Design the armature of a proportional solenoid valve in dry nitrogen, which must pull against springs of about 26 N/mm, from a preload of 0.18 mm through a stroke of 0.38 mm, plus 1.8 N of gas force, and settle at one lift for each current. Its lower end, the datum, clamps a guide spring whose arms begin at a diameter of 6.3 mm; it is carried on a 2.96 mm stem pin that ends 23.5 mm up, and moves in an 11 mm tube without touching it. With the valve shut, the fixed core's 45° conical socket is 10.1 mm wide at 21.08 mm and 4.5 mm wide at its floor, 23.88 mm up; the armature must stay 0.5 mm short of that floor when fully open. We make 1,500 valves a year.

At full lift the magnet works against 26 × 0.56 + 1.8 = 16 N. A flat pole would pull ever harder as its gap closed and snap the valve open. The top is therefore a 45° cone, from 10.5 down to 4.5 mm, that enters the core's socket. Its pull should rise more slowly than the spring force, which is to be tested.

The length is 23 mm. The stem's tip then stands out by 0.5 mm and meets the core first, so the iron never touches it and can't stick.

The 10.5 mm body leaves 0.25 mm all round in the tube. That is enough for a part guided by springs, and small enough for the flux to cross.

At the bottom, a hub 6 mm in diameter and 1.2 mm high clamps only the middle of the guide spring. The full body would lie on its arms.

I turn it from annealed 430, which is magnetic and resists dry gas, and ream the 3 mm hole through for the stem. It is passivated after welding.

CAD program (OpenSCAD, mm):

```openscad
// Armature.

$fn = 96;

PIN_D = 3;
ARMATURE_D = 10.5;
ARMATURE_L = 23;
HUB_D = 6;
HUB_H = 1.2;
POLE_D = 4.5;

chamfer = (ARMATURE_D - POLE_D) / 2;
eps = 0.01;

// Revolves a half section of [diameter, z] points about z.
module turn(points) {
    rotate_extrude()
        polygon([for (p = points) [p[0] / 2, p[1]]]);
}

difference() {
    turn([
        [0, 0],
        [HUB_D, 0],
        [HUB_D, HUB_H],
        [ARMATURE_D, HUB_H],
        [ARMATURE_D, ARMATURE_L - chamfer],
        [POLE_D, ARMATURE_L],
        [0, ARMATURE_L]
    ]);
    translate([0, 0, -eps])
        cylinder(d = PIN_D, h = ARMATURE_L + 2 * eps);
}
```
